A cleanroom trolley is pushed by a round cross grip, and this part joins the grip to one of two upright posts. Take the centre of the post's top as datum. The post is rectangular tube, 30 mm fore and aft by 15 mm across, and its top is cut at 22.5 degrees for a joint that leans back 45 degrees. The grip is a 30 mm tube running across the trolley, its axis 100 mm behind and 100 mm above the datum. A push at one end of the grip can put the full 200 N, level, on one arm. The joints are wiped with alcohol and peroxide, so they may hold no crevice. The shop needs 60 a year.

The arm continues the post, so I take the same section: 30 x 15 mm tube with a 1.5 mm wall, in 304. The joint then meets edge to edge and can be welded and ground flush. The push bends the arm at the datum with 200 N x 100 mm = 20 N m. The tube's section modulus is about 900 mm³, which gives 22 MPa.

The lower end is mitred at 22.5 degrees to match the post. The upper end is notched with a 30 mm hole saw to sit on the grip. Tube and grip are both 30 mm wide, so a notch carried up to the grip's axis would run out to a feather edge. I stop the tube 4 mm short of the axis, which leaves a land of about 0.5 mm at each side to weld. Sawing and one notch need no tooling.

CAD program (CadQuery, mm):

```python
"""Handle arm, drawn upright: origin on the datum, z along the arm to the grip, x to its front. In place it leans back 45 degrees."""

from math import radians, sin, tan
import cadquery as cq

TUBE_W, TUBE_H, TUBE_WALL, TUBE_R = 30, 15, 1.5, 2
HANDLE_X = 85
HANDLE_LEAN = 45
GRIP_X = -15
GRIP_D = 30
ARM_L = (HANDLE_X - GRIP_X) / sin(radians(HANDLE_LEAN))
ARM_SHORT = 4  # the coped end stops short of the grip's axis, so that it leaves no feather edge


def bar(w, h, r, bottom, top):
    """Rectangular bar with rounded corners, from z = bottom to top."""
    return (
        cq.Workplane("XY", origin=(0, 0, bottom))
        .rect(w, h)
        .extrude(top - bottom)
        .edges("|Z")
        .fillet(r)
    )


# Rectangular tube, left long at the foot for the mitre
top = ARM_L - ARM_SHORT
arm = bar(TUBE_W, TUBE_H, TUBE_R, -TUBE_W / 2, top).cut(
    bar(TUBE_W - 2 * TUBE_WALL, TUBE_H - 2 * TUBE_WALL, TUBE_R - TUBE_WALL, -TUBE_W, top + TUBE_W)
)

# Mitre across the tube's width
rise = TUBE_W * tan(radians(HANDLE_LEAN / 2))
mitre = (
    cq.Workplane("XZ")
    .polyline([(-TUBE_W, rise), (TUBE_W, -rise), (TUBE_W, -TUBE_W), (-TUBE_W, -TUBE_W)])
    .close()
    .extrude(TUBE_H, both=True)
)

# Cope for the grip
grip = cq.Workplane("XZ", origin=(0, 0, ARM_L)).circle(GRIP_D / 2).extrude(TUBE_H, both=True)

result = arm.cut(mitre).cut(grip)
```
